Kitchen tongs must open by themselves yet close lightly. This spring pushes their two channel-shaped arms apart from the hinge. Sizes in mm; z runs along the pivot from the hinge's mid-plane.

- It sits round an arbor 8.8 in diameter, in a space from z 1.7 to 9.2.
- It pushes on the arms' flat floors, 10 from the pivot axis. The flats end at z 8.0 in one arm and 8.9 in the other.
- Rubber stud heads, 1 high, stand on both floors between z 3.3 and 7.1.
- Each arm stands 12.75° from the centre line when open and 1.6° when shut.
- A hand 85 from the pivot should need at most 5 N with the arms shut, and at least 1 N with them open.
- The contacts slide as the arms move and must not scratch or dig in.
- Wash water; 300,000 a year.

A torsion coil fits the space beside the mid-plane. It is stainless spring wire, 1.6 mm thick, made on a wire former.

The coil has 3.4 turns of 11.2 mm mean diameter at 1.65 mm pitch, so it is 7.2 mm high in a 7.5 mm space. Shutting the arms winds it 22.3° tighter and shrinks its bore from 9.6 to 9.4 mm, still clear of the arbor.

The rate is about 7.6 N mm a degree, legs included. The shape is the spring as it sits in the open tongs; when free, its legs stand 20° wider. The hand therefore feels 7.6 x 20/85 = 1.8 N open and 7.6 x 42.3/85 = 3.8 N shut. The wire then sees about 895 MPa at the coil's inside.

The legs have 35 mm straights and leave the coil at z 2.6 and 8.2, either side of the studs. Each touches its floor with a round knee, and a 3.5 mm foot lifts the cut end away.

CAD program (CadQuery, mm):

```python
"""Spring."""

from math import asin, atan, cos, degrees, hypot, radians, sin
import cadquery as cq

SPREAD = 25.5
OPEN = SPREAD / 2
SHEET = 0.8
BACK = 10.8
FLOOR = BACK - SHEET
PLAY = 0.1
BUSH_D = 8.8
CHEEK_TOP = 1.7
WIRE, COIL_R, COIL_PITCH, COIL_TURNS = 1.6, 5.6, 1.65, 3
LEG, KNEE_R, KNEE_ANGLE, FOOT = 35, 3.2, 35, 3.5  # each leg slides on a round knee, with its cut end turned up
COIL_X, COIL_Z = (WIRE + BUSH_D + PLAY) / 2 - COIL_R, CHEEK_TOP + PLAY + WIRE / 2
KNEE_Y = FLOOR - KNEE_R - WIRE / 2 - COIL_X * sin(radians(OPEN))
LEG_ANGLE = OPEN + degrees(asin(KNEE_Y / hypot(COIL_R - KNEE_R, LEG)) - atan((COIL_R - KNEE_R) / LEG))
WRAP = 360 * COIL_TURNS + 180 - 2 * LEG_ANGLE
COIL_H = COIL_PITCH * WRAP / 360


def polar(start, length, angle):
    return start + cq.Vector(length * cos(radians(angle)), length * sin(radians(angle)), 0)


def leg_points(side, z):
    """Coil end, knee start, knee middle, knee end and tip of one leg."""
    heading, turn = 180 + side * LEG_ANGLE, -side * KNEE_ANGLE
    end = polar(cq.Vector(COIL_X, 0, z), COIL_R, side * (LEG_ANGLE - 90))
    knee = polar(end, LEG, heading)
    middle = polar(knee, 2 * KNEE_R * sin(radians(KNEE_ANGLE / 4)), heading + turn / 4)
    foot = polar(knee, 2 * KNEE_R * sin(radians(KNEE_ANGLE / 2)), heading + turn / 2)
    return end, knee, middle, foot, polar(foot, FOOT, heading + turn)


def spring_path():
    """From the tip on the arm whose flat ends at z 8.0, round the arbor, to the tip on the other arm."""
    coil = cq.Wire.makeHelix(COIL_PITCH, COIL_H, COIL_R).Edges()[0]
    coil = coil.moved(cq.Location((COIL_X, 0, COIL_Z), (0, 0, 1), LEG_ANGLE - 90))
    end_1, knee_1, middle_1, foot_1, tip_1 = leg_points(1, COIL_Z)
    end_2, knee_2, middle_2, foot_2, tip_2 = leg_points(-1, COIL_Z + COIL_H)
    path = cq.Wire.assembleEdges([
        cq.Edge.makeLine(tip_1, foot_1),
        cq.Edge.makeThreePointArc(foot_1, middle_1, knee_1),
        cq.Edge.makeLine(knee_1, end_1),
        coil,
        cq.Edge.makeLine(end_2, knee_2),
        cq.Edge.makeThreePointArc(knee_2, middle_2, foot_2),
        cq.Edge.makeLine(foot_2, tip_2),
    ])
    return path, tip_1, foot_1 - tip_1


path, tip, direction = spring_path()
result = (
    cq.Workplane(cq.Plane(origin=tip, normal=direction))
    .circle(WIRE / 2)
    .sweep(path, isFrenet=True, transition="transformed")
)
```
